- Part: one blade of a two-bladed toy drone rotor that turns anticlockwise seen from above.
- Hinge: a 2 mm upright pin, 6 mm from the rotor's axis. The blade swings freely on it, by about 100° or more each way, to stow.
- The hub leaves a gap 2.4 mm high for the root. Outward and to the sides, the gap's floor reaches 2.8 mm from the pin's axis, and its roof up to 3.5 mm. A 3.4 mm boss stands on the rotor's axis.
- The arm's top lies 3.4 mm below the gap's floor, and that of its round end up to 2.3 mm below; the body starts 54 mm from the rotor's axis.
- Lift: 0.18 N per blade at 10,200 rpm. Hover power matters, as the battery is small.
- It will strike furniture and fingers, and should bend before it breaks.
- Yearly need: 800,000.

A longer blade hovers on less power, so I use most of the room: 44 mm from the pin, a 50 mm rotor radius, about 4 mm short of the body.

Polypropylene suits a part that gets hit, because it bends and recovers. Moulding gives the twist at no extra cost. The pitch is 17° inboard, where the air meets the blade slowly, and falls to 10° at the tip. The chord narrows from about 12 to 6 mm, and the middle thins from 1.1 to about 0.85. Edges stay about 0.6 mm thick, so that they fill and aren't sharp.

The root is 2.2 mm thick, with 0.2 mm of play in its gap, and has a 2.2 mm hole. At full speed a blade of about 0.35 g, centred 25 mm out, pulls with 10 N. The root's 3.4 × 2.2 mm section beside the hole then sees only 1.3 MPa. A 0.8 mm recess beyond the pin thins the thick root.

The part in CadQuery (millimetres):

```python
"""Blade CCW."""

from math import acos, cos, radians, tan
import cadquery as cq

PLAY = 0.1
HUB_FLOOR = 12.6
HUB_GAP = 2.4
BLADE_PIN_D = 2
BLADE_L = 44
BLADE_Z = 13.3
BLADE_PLAN = [(3.3, -2.4), (10.5, -7, 9), (BLADE_L, -2.9, 1.8), (BLADE_L, 3.1, 1.2), (9, 5.7, 14), (3.3, 3.9, 1.5)]
BLADE_ROWS = [(2.5, -5.5, 5.5, 4, 0.1, 1.1), (10, -7.4, 6.1, 17, 0.6, 1.1), (20, -6.3, 5.4, 17, 0.6, 1.0), (32, -4.8, 4.5, 13.5, 0.45, 0.9), (45, -3.2, 3.5, 10, 0.3, 0.85)]
BLADE_EDGE = 0.55


def outline(corners, z=0):
    """A sketch through corners (x, y, radius), listed anticlockwise."""
    turns = []
    for before, here, after in zip([corners[-1], *corners], corners, [*corners[1:], corners[0]]):
        p = cq.Vector(*here[:2])
        if len(here) > 2:
            a = (p - cq.Vector(*before[:2])).normalized()
            b = (cq.Vector(*after[:2]) - p).normalized()
            r, half = here[2], acos(a.dot(b)) / 2
            turns.append((p - a * (r * tan(half)), p + (b - a).normalized() * (r * (1 / cos(half) - 1)), p + b * (r * tan(half))))
        else:
            turns.append((p,))
    start = turns[-1][-1]
    sketch = cq.Workplane("XY", origin=(0, 0, z)).moveTo(start.x, start.y)
    for turn in turns:
        sketch = sketch.lineTo(turn[0].x, turn[0].y)
        if len(turn) == 3:
            sketch = sketch.threePointArc(turn[1], turn[2])
    return sketch.close()


def camber_line(x, trail, lead, pitch, camber, _):
    """Trailing edge, middle and leading edge of the blade's mean line at station x."""
    return [cq.Vector(x, y, BLADE_Z + y * tan(radians(pitch)) - sag) for y, sag in ((trail, camber), ((trail + lead) / 2, 0), (lead, camber))]


def blade_section(row):
    trail, middle, lead = camber_line(*row)
    edge, thick = cq.Vector(0, 0, BLADE_EDGE / 2), cq.Vector(0, 0, row[-1] / 2)
    mean = (trail + lead) * 0.5
    return cq.Wire.assembleEdges([
        cq.Edge.makeBezier([trail + edge, (middle + thick) * 2 - mean - edge, lead + edge]),
        cq.Edge.makeLine(lead + edge, lead - edge),
        cq.Edge.makeBezier([lead - edge, (middle - thick) * 2 - mean + edge, trail - edge]),
        cq.Edge.makeLine(trail - edge, trail + edge),
    ])


def make_blade_ccw():
    """Blade of the rotors that turn anticlockwise seen from above; its leading edge is at +y.
    The origin is on the pin's axis, 12.6 below the gap's floor; x runs outward from the rotor's axis."""
    low, top = HUB_FLOOR + PLAY, HUB_FLOOR + HUB_GAP - PLAY
    root = outline([(-2.8, -2.8, 2.7), (6, -2.8, 6), (10.2, 0, 1.8), (6, 2.8, 6), (-2.8, 2.8, 2.7)], low).extrude(top - low)
    pocket = outline([(3, -1.9, 0.6), (5.6, -1.9, 3), (8.5, 0, 1), (5.6, 1.9, 3), (3, 1.9, 0.6)], top).extrude(-0.8)
    pin_hole = cq.Workplane("XY").circle(BLADE_PIN_D / 2 + PLAY).extrude(20, both=True)
    return (
        cq.Workplane(obj=cq.Solid.makeLoft([blade_section(row) for row in BLADE_ROWS]))
        .intersect(outline(BLADE_PLAN).extrude(20))
        .union(root)
        .cut(pocket)
        .cut(pin_hole)
    )


result = make_blade_ccw()
```
